The stator core of a 48 N m servo motor is a 150 mm stack of this sheet. It carries the flux of twelve coils, one round each tooth.

- Outside: goes into a 165 mm housing bore, with room for adhesive.
- Inside: an eight-pole rotor, 102.6 mm across, turns in it at up to 2,000 rpm, so the flux alternates at up to 133 Hz.
- Each slot takes two coil sides of 100 turns of 0.95 mm wire, plus a 0.3 mm liner.
- A winding needle 2.2 mm across lays the wire through the slot's mouth.
- All sheets must line up in the stack.
- Surroundings: dry, up to about 140 °C.
- Needed: 900,000 a year.

At 900,000 a year a progressive die pays. The sheet is M400-50A, 0.5 mm thick, with a phosphate coat that keeps eddy currents within each sheet.

The outside is 164.9 mm, which leaves 0.05 mm all round for adhesive. The 104 mm bore leaves 0.7 mm to the rotor. Teeth are 14 mm wide with parallel sides. The iron behind the slots is at least 7.4 mm deep, just over half a tooth, since a tooth's flux splits both ways there.

The slot floor lies 74 mm from the axis. That gives a slot of about 375 mm²; the 200 wires are 142 mm² of copper, 38% of it, which a needle can lay. The 3.5 mm mouth passes the needle with 0.65 mm to spare on each side.

A notch 4 mm wide and 1.5 mm deep in the rim, behind one tooth, clocks the sheets on the stacking fixture.

CAD program (CadQuery, mm):

```python
"""Stator lamination."""

import math
import cadquery as cq


def slope(degrees):
    return math.tan(math.radians(degrees))


def mirrored(points):
    """The points, then their mirror images across x = 0 on the way back."""
    return [*points, *[(-x, y) for x, y in reversed(points)]]


STATOR_SEAT = 165
SLOTS = 12
SHEET = 0.5  # each has an insulating coat
STATOR_D, STATOR_BORE = STATOR_SEAT - 0.1, 104  # bonded into the housing at 150 C, so that the joint is pressed at any working heat
NOTCH_W, NOTCH_DEPTH = 4, 1.5  # behind a tooth; it clocks the sheets on the stacking fixture
TOOTH_W, TOOTH_TIP, SLOT_FLOOR, SLOT_MOUTH, SLOT_CORNER = 14, 54.5, 74, 3.5, 0.8
NOTCH_CORNER = 0.8

HALF_SLOT = 180 / SLOTS
SIN, COS = math.sin(math.radians(HALF_SLOT)), math.cos(math.radians(HALF_SLOT))

# Half of the slot that lies along +y: from the bore, under the tooth's tip, to the slot's bottom
slot_side = [
    (SLOT_MOUTH / 2, STATOR_BORE / 2 - 2),
    (SLOT_MOUTH / 2, TOOTH_TIP / COS - SLOT_MOUTH / 2 * slope(HALF_SLOT)),
    (TOOTH_TIP * SIN - TOOTH_W / 2 * COS, TOOTH_TIP * COS + TOOTH_W / 2 * SIN),
    (SLOT_FLOOR * slope(HALF_SLOT) - TOOTH_W / 2 / COS, SLOT_FLOOR),
]
slot = (
    cq.Workplane("XY")
    .polyline(mirrored(slot_side))
    .close()
    .extrude(SHEET)
    .edges("|Z")
    .filter(lambda e: abs(e.Center().x) > SLOT_MOUTH)
    .fillet(SLOT_CORNER)
)

notch = (
    cq.Workplane("XY")
    .polyline(mirrored([(NOTCH_W / 2, STATOR_D / 2 + 0.5), (NOTCH_W / 2, STATOR_D / 2 - NOTCH_DEPTH)]))
    .close()
    .extrude(SHEET)
    .edges("|Z and <Y")
    .fillet(NOTCH_CORNER)
)

lamination = (
    cq.Workplane("XY")
    .circle(STATOR_D / 2)
    .circle(STATOR_BORE / 2)
    .extrude(SHEET)
    .cut(notch)
)
for k in range(SLOTS):
    lamination = lamination.cut(slot.rotate((0, 0, 0), (0, 0, 1), HALF_SLOT * (2 * k + 1)))

result = lamination
```
